Each folding wing of the robot's boom hangs on an upright hinge pin, and this short link joins a hinge lug to the wing's first upright. Datum is the pin's axis, measured outward along the wing.

The lug is an aluminium plate 44 mm wide and 4.76 mm thick that reaches 100 mm out and lies flat on the link. The upright, a 25.4 mm square tube, has its near face at 103.3 mm. On the other side of the pin a fixed chord, also 25.4 mm square, ends 28 mm away. The wing folds back by 110 degrees, where the lug's edge stops against this chord; the link itself must not touch it.

If the wing hits something, one link alone may carry 110 N m about the upright axis. Joints are permanent. Outdoors; 100 a year.

What sizes this link is the 110 N m beside its welds, where 6061 yields at only about 110 MPa. A 25.4 mm square tube with a 2.4 mm wall has a modulus of 1,550 mm³ and sees 71 MPa. With a 1.6 mm wall it would be 97 MPa, too near the limit. The width matches the upright, so the end weld runs round on flush faces.

It starts 28 mm from the pin, like the chord opposite. Each end's corner then lies 24 degrees off its own axis as seen from the pin. Fully folded, the two axes are still 70 degrees apart, so the corners pass clear.

That leaves a piece 75.3 mm long, sawn square at both ends. The end at the pin stays open, so it needs no vent or drain hole. It stays bare.

The part in build123d (millimetres):

```python
"""Wing stub. It lies along z, which runs outward from the boom's middle; the hinge pin stands at z = KNUCKLE_Y, short of the stub, and y is up."""

import math
from build123d import *

UP = (0, 0, 1)
AFT = (1, 0, 0)
RIGHT = (0, 1, 0)
ON_BASE = (Align.CENTER, Align.CENTER, Align.MIN)
BOOM_W = 25.4
WING = (BOOM_W, BOOM_W, 2.4)
KNUCKLE_Y = 1030
STUB_Y = KNUCKLE_Y + 28
ROOT_Y = KNUCKLE_Y + 116


def tan(angle):
    return math.tan(math.radians(angle))


def at(x, y, z, axis=UP, across=None):
    """A place whose z lies along axis, and whose x along across."""
    return Location(Plane((x, y, z), x_dir=across or (RIGHT if axis[0] else AFT), z_dir=axis))


def peg(d, length, *places, mode=Mode.ADD):
    """Adds a cylinder that stands on each place."""
    with Locations(*places or [(0, 0, 0)]):
        Cylinder(d / 2, length, align=ON_BASE, mode=mode)


def drill(d, length, *places):
    peg(d, length, *places, mode=Mode.SUBTRACT)


stock = WING
low = STUB_Y
high = ROOT_Y - BOOM_W / 2
mitres = (0, 0)
across = ()
through = ()
radius = 0

w, h, wall = stock
with BuildPart() as bar:
    with BuildSketch(Plane.XY.offset(low - h)):
        for size, corner, mode in ((0, radius, Mode.ADD), (2 * wall, radius - wall, Mode.SUBTRACT)):
            if corner > 0:
                RectangleRounded(w - size, h - size, corner, mode=mode)
            else:
                Rectangle(w - size, h - size, mode=mode)
    extrude(amount=high - low + 2 * h)
    split(bisect_by=Plane((0, 0, low), z_dir=(0, -tan(mitres[0]), 1)), keep=Keep.TOP)
    split(bisect_by=Plane((0, 0, high), z_dir=(0, -tan(mitres[1]), 1)), keep=Keep.BOTTOM)
    for d in {d for _, d in across}:
        drill(d, w, *[at(-w / 2, 0, z, AFT) for z, size in across if size == d])
    for d in {d for _, d in through}:
        drill(d, h, *[at(0, -h / 2, z, RIGHT) for z, size in through if size == d])

result = bar.part
```
